Pedestrians need to see a tugger's stack light from every side, so it stands beside the mast and rises above the control panel. This piece carries it.

- Mast: polished stainless tube, 38 mm outside, upright. The arm sits 886 mm over the floor and must never slip or turn.
- Light: 0.33 kg, 50 mm across and 378 mm tall, its axis 81 mm ahead of the mast's. It has a round foot of 54 mm and an M20 threaded stud, 15 mm long, pointing down. The nut, 10 mm high, goes on from below.
- The light's cable leaves downward through the stud.
- Knocks while the vehicle is serviced; wiped with wet cloths.
- 200 a year.

The standing load is tiny: 3.3 N at 81 mm is 265 N mm. What matters is that the arm bears knocks, can't turn, looks like part of the mast and has no corners to catch a sleeve. So it is a flat tab of 304, welded to the tube and polished with it.

Sheet of 5 mm leaves 10 mm of the stud below, just the nut's height. Beside the tube, a section of 52 × 5 mm sees 265 / 217 = 1.2 MPa from the weight.

Knocks ask far more, and set the thickness. A push of 100 N fore or aft at the light's top, 378 mm up, brings 37,800 / 217 = 174 MPa, and 304 yields at about 210. Sheet of 3 mm would see 37,800 / 78 = 485 MPa, and bend at 43 N.

The outline is a slot shape 52 mm wide with round ends, so the light's 54 mm foot is supported almost to its edge and hides the end. One hole of 38.4 mm slides over the mast before welding; the other, 20.5 mm, takes the stud and its cable. The blank is laser-cut and tumbled, with no bends.

The part in OpenSCAD (millimetres):

```openscad
// Light arm. The origin is on the mast's axis at the arm's underside, 886 over the floor; -y points ahead.

$fn = 96;

light_arm_t = 5;  // bears a push of 100 N at the light's top, and leaves the nut its 10 of the stud
mast_d = 38;
light_y = -81;
light_d = 50;

module arm() {
    linear_extrude(light_arm_t)
        difference() {
            hull()
                for (y = [0, light_y])
                    translate([0, y]) circle(d = light_d + 2);
            circle(d = mast_d + 0.4);
            translate([0, light_y]) circle(d = 20.5);
        }
}

arm();
```
